This is the part that the guest feels: the upper contact of each massage arm, pressing into the shoulders through a knit cloth and a 22 mm pad. Two per chair, 4,000 a year.

It turns freely on a plastic bush over an 8 mm axle. The bush is pushed into it and tapers from 13.7 to 14.2 mm outside over 27 mm, counted from the face next to the arm. There the bush ends in a flange 18.5 mm across and 1.5 mm thick. A washer and screw head follow and reach 32 mm from the same face; they mustn't touch the cloth.

Each head presses with 98 N while it rolls, kneads and taps. The arm leaves a radius of 34 mm free round the axle. It should feel like fingers, not like a wheel.

It has to be soft, grip its bush and survive constant flexing, so I choose silicone, compression moulded in one piece.

The body is 56 mm across and 33 mm wide, rounded away toward the outer end so that no edge digs in. Twelve lobes stand round it and bring it to 60 mm, inside the 34 mm radius. They press one after another, which gives the fingered feel. Each is 8 mm across at its wide end and tapers 6°, so the head leaves the mould without slides.

The bore is 13.6 mm, slightly under the bush, so the rubber holds itself; the wider end of the bush grips hardest. Pressure on the bore is only 98/(13.6 × 27) = 0.27 MPa.

At the outer end a recess 6 mm deep and 19 mm wide takes flange, washer and screw. The screw head ends 1 mm below the rubber.

The model, in CadQuery:

```python
"""Massage head."""

import math
import cadquery as cq

HEAD_D = 60
HEAD_WIDE = 33
HEAD_BORE = 13.6
HEAD_RIBS = 12


def peg(low, high, d, draft=0.0):
    """A round column between two levels, d across at low."""
    height = high - low
    top_r = d / 2 + height * math.tan(math.radians(draft))
    return cq.Solid.makeCone(d / 2, top_r, height, pnt=cq.Vector(0, 0, low))


def turned_piece(*profile):
    """Revolved about z through (radius, z) corners."""
    return cq.Workplane("XZ").polyline(profile).close().revolve(360, (0, 0, 0), (0, 1, 0))


def ball(d):
    return turned_piece(
        (HEAD_BORE / 2, 0),
        (d / 2 - 6, 0),
        (d / 2 - 2, 2.5),
        (d / 2, 7),
        (d / 2 - 0.4, 19),
        (d / 2 - 3, 26),
        (d / 2 - 7, 31),
        (d / 2 - 12, HEAD_WIDE),
        (10, HEAD_WIDE),
        (9.5, HEAD_WIDE - 6),
        (HEAD_BORE / 2, HEAD_WIDE - 6),
    )


rib = peg(7, 20, 8, -6)
ribs = (
    cq.Workplane("XY")
    .polarArray(HEAD_D / 2 - 4, 0, 360, HEAD_RIBS)
    .eachpoint(lambda loc: rib.moved(loc))
)

result = ball(HEAD_D - 4).union(ribs)
```
